This is the body of a hand-pressed bag sealer. A 302 x 15 mm sponge pad lies on top, centred 10 mm behind the front face, and is pressed with 60 N; a 1.4 kg transformer hangs below.

Positions in mm run from the top's front left corner, x right, y back, z down. Both sides take 12 mm bushes for one cross shaft at y 139, z 20, and 5 mm grommets at y 96, z 12. The top takes an 8 mm lamp at x 48, y 163 and an M3 screw at x 140, y 29. The rear takes a cord grip (12 mm hole, flats 10.8) at x 190 and a fuse holder (12.3, flats 11.3) at x 220, both at z 38, and M3 screws at x 60 and 240, z 55. Legs with 34 mm flanges stand inside the corners. Eight M4 studs are welded under the top: four for the transformer at x 113 and 147, y 47.5 and 129.5, two for cable clips at x 220, y 52 and x 222, y 90, and two for earth wires at x 155, y 172 and x 195, y 114. Swinging arms, less the bushes' flanges, leave 300.9 mm of width; the counter allows 250 mm of depth. Yearly need: 2,000.

The press lands near the front edge, so the sheet needs depth there. I fold 1.21 mm DC01 into a 300 x 200 mm top with 33 mm skirts. The front skirt alone, as a beam, has 1.21 x 33³/12 = 3,600 mm4 and sags about 0.03 mm under 60 N spread over 300 mm.

Laser cutting and four bends need no tooling. The front and rear skirts lap the ends of the side skirts with a 0.4 mm gap, so the corners close without a weld bead.

The cord grip, fuse holder and lower screws sit below a 33 mm skirt, so the rear one runs on down to 62 mm below the top. That part is 228 mm wide and stops just short of the leg flanges.

The bush holes leave 7 mm of skirt below them. They are reamed in line after the legs are welded on, since welding would pull them out of line. Powder coat comes last, with the bush holes and the welded studs masked. The earth studs are masked down to and over their flanges, since paint under an earth terminal could leave the body unearthed. The M3 screws get 4 mm holes, which absorb the scatter of the bends.

CAD program (FreeCAD, mm):

```python
"""Table.

The origin is at counter level under the middle of the top, x right, y back, z up.
The brief's x is x + 150 here, its y is y + 100, and its z is 82 - z.
"""

import math

import FreeCAD as App
import Part
from FreeCAD import Vector

WIDTH, DEPTH, HEIGHT, SKIRT = 300, 200, 82, 33
SHEET, BEND_R = 1.21, 1.2  # 18 gauge
CORNER_GAP, LAP_DROP = 0.4, 0.7  # lapped corners with a small relief
LAMP_AT, LAMP_HOLE = (-102, 63), 8.2
APRON_WIDTH = 228
PAN_Z = 20
REAR_SCREW_X, REAR_SCREW_Z = (-90, 90), 27
PAN_SCREW_HOLE = 4
TABLE_SCREW_AT = (-10, -71)
PIVOT_Y = 39
PIVOT_Z = 62
BUSH_OD = 12
CORD_X, FUSE_X, ENTRY_Z = 40, 70, 44
CORD_HOLE = 12
CORD_FLATS = 10.8
FUSE_HOLE = 12.3
FUSE_FLATS = 11.3
GROMMET_Y, GROMMET_Z, GROMMET_HOLE = -4, 70, 5


def strip(span, length):
    """Bent strip, span wide over its two skirts, extruded to length about the YZ plane."""
    flat, top = span / 2 - bend, HEIGHT - bend

    def block(r):
        def at(y, z):
            return Vector(-length / 2, y, z)

        k = r * math.sqrt(0.5)
        edges = [
            Part.LineSegment(at(-flat - r, low), at(-flat - r, top)),
            Part.Arc(at(-flat - r, top), at(-flat - k, top + k), at(-flat, top + r)),
            Part.LineSegment(at(-flat, top + r), at(flat, top + r)),
            Part.Arc(at(flat, top + r), at(flat + k, top + k), at(flat + r, top)),
            Part.LineSegment(at(flat + r, top), at(flat + r, low)),
            Part.LineSegment(at(flat + r, low), at(-flat - r, low)),
        ]
        wire = Part.Wire([e.toShape() for e in edges])
        return Part.Face(wire).extrude(Vector(length, 0, 0))

    return block(bend).cut(block(BEND_R))


def top_holes():
    return [
        Part.makeCylinder(d / 2, SHEET, Vector(*at, HEIGHT - SHEET))
        for at, d in ((LAMP_AT, LAMP_HOLE), (TABLE_SCREW_AT, PAN_SCREW_HOLE))
    ]


def side_holes(pivot):
    return [
        Part.makeCylinder(d / 2, 2 * WIDTH, Vector(-WIDTH, y, z), Vector(1, 0, 0))
        for y, z, d in ((PIVOT_Y, PIVOT_Z, pivot), (GROMMET_Y, GROMMET_Z, GROMMET_HOLE))
    ]


def rear_holes():
    back = Vector(0, 1, 0)
    holes = [
        Part.makeCylinder(PAN_SCREW_HOLE / 2, DEPTH, Vector(x, 0, REAR_SCREW_Z), back)
        for x in REAR_SCREW_X
    ]
    for x, d, flats in ((CORD_X, CORD_HOLE, CORD_FLATS), (FUSE_X, FUSE_HOLE, FUSE_FLATS)):
        entry = Part.makeCylinder(d / 2, DEPTH, Vector(x, 0, ENTRY_Z), back)
        between = Part.makeBox(2 * d, DEPTH, flats, Vector(x - d, 0, ENTRY_Z - flats / 2))
        holes.append(entry.common(between))
    return holes


low, bend = HEIGHT - SKIRT, BEND_R + SHEET
lap = SKIRT - bend - LAP_DROP

# the long skirts lap the short ones
long_skirts = [
    Part.makeBox(WIDTH, SHEET, lap, Vector(-WIDTH / 2, y, low))
    for y in (-DEPTH / 2, DEPTH / 2 - SHEET)
]
short_length = DEPTH - 2 * (SHEET + CORNER_GAP)
short_skirts = [
    Part.makeBox(SHEET, short_length, lap, Vector(x, -short_length / 2, low))
    for x in (-WIDTH / 2, WIDTH / 2 - SHEET)
]
apron = Part.makeBox(
    APRON_WIDTH, SHEET, low - PAN_Z, Vector(-APRON_WIDTH / 2, DEPTH / 2 - SHEET, PAN_Z)
)

cross_strip = strip(WIDTH, DEPTH - 2 * bend)
cross_strip.rotate(Vector(0, 0, 0), Vector(0, 0, 1), 90)

result = (
    strip(DEPTH, WIDTH - 2 * bend)
    .multiFuse([cross_strip] + long_skirts + short_skirts + [apron])
    .removeSplitter()
    .cut(top_holes())
    .cut(side_holes(BUSH_OD))  # reamed H7
    .cut(rear_holes())
    .removeSplitter()
)
Part.show(result)
```
